A rubber cup seals a 13 mm air-pump piston, and this part has to hold it there for good. Heights are from the face that the cup sits on.

The piston is glass-filled PA6. Its spigot is 8.0 mm across and 2.0 mm high. The cup's flange lies round the spigot, is 1.0 mm thick and seals when squeezed by 15 to 25%. Its lip leaves a space 10.9 mm across just above the flange, widening to about 11.3 mm at 2.6 mm, and must be free to bend. A valve disc, 6.4 mm across, lies on top of the spigot up to 2.9 mm and must be free to lift at its edge. The cylinder's end comes as close as 3.5 mm. Any empty space here costs the pump pressure.

The piston reverses at 8,000 rpm, warm, under up to 2.5 bar. It is one with its rod, so it rocks 5° to each side, about a point 0.35 mm below the cup's face, and has 0.1 mm of play a side in the bore. 200,000 a year.

There is no room for a screw, so the retainer is welded ultrasonically to the spigot. That calls for the piston's own material, PA6 with 30% glass. It is injection moulded and parted at its top, away from the face that clamps the rubber.

It is a ring with an inner shoulder. The shoulder lands on the spigot's top at 2.0 mm and stops the ring's foot at 0.8 mm. The 1.0 mm flange is thus squeezed 20%, whatever the force of the welding press.

A plain 8.0 mm bore would only slide over the 8.0 mm spigot, with nothing to melt. So the bore narrows to 7.6 mm from 1.3 mm up to the shoulder, and 0.2 mm a side melts as the ring is pressed down. Below 1.3 mm it is 8.1 mm, to centre the ring on the spigot. The melt needs room too: all round it would come to 3.4 mm³, which would hold the shoulder off the spigot or spill onto the valve's seat. So eight grooves, each 2 mm wide, run up the bore from the foot to the shoulder, 8.4 mm across at their flat floors. Then only 1.2 mm³ melts, and the grooves hold 4.6 mm³.

The outside grows from 10.2 mm at the foot to 10.4 mm at the top, which leaves the lip 0.3 mm or more while the piston stands straight. When it rocks, the tilt takes 0.26 mm of the 0.47 mm at the lip's edge and the play 0.1 mm, which leaves the lip 0.1 mm. A ring 0.2 mm larger across would leave it only 0.01 mm. Above the shoulder the opening is 7.0 mm, 0.3 mm a side round the valve's disc. The top is at 3.0 mm, just over the valve and 0.5 mm from the cylinder's end, so it fills space that would otherwise be dead.

The part in OpenSCAD (millimetres):

```openscad
// Cup retainer. Clamps the cup's flange on the piston; its shoulder sets the squeeze

$fn = 96;

SQUEEZE = 0.2;  // the share by which flat gaskets are squeezed
CUP_T = 1;
CUP_BORE = 8;
PISTON_TOP = 3;
UMBRELLA_D = 6.4;
UMBRELLA_H = 1;
INLET_SEAT = PISTON_TOP - UMBRELLA_H;

foot = CUP_T * (1 - SQUEEZE);
room = UMBRELLA_D / 2 + 0.3;
// the bore centres the ring on the spigot, and from weld_z up it melts
guide = CUP_BORE / 2 + 0.05;
weld = CUP_BORE / 2 - 0.2;
weld_z = 1.3;

eps = 0.01;

module retainer() {
    rotate_extrude()
        polygon([
            [guide, foot],
            [5.1, foot],
            [5.2, PISTON_TOP],
            [room, PISTON_TOP],
            [room, INLET_SEAT],
            [weld, INLET_SEAT],
            [weld, weld_z],
            [guide, weld_z],
        ]);
}

// Grooves that take the melt, 8.4 across at their floors
module grooves() {
    translate([0, 0, INLET_SEAT])
        mirror([0, 0, 1])
            linear_extrude(INLET_SEAT - foot + eps)
                for (i = [0:7])
                    rotate(i * 360 / 8)
                        translate([3.45, 0])
                            square([1.5, 2], center = true);
}

difference() {
    retainer();
    grooves();
}
```
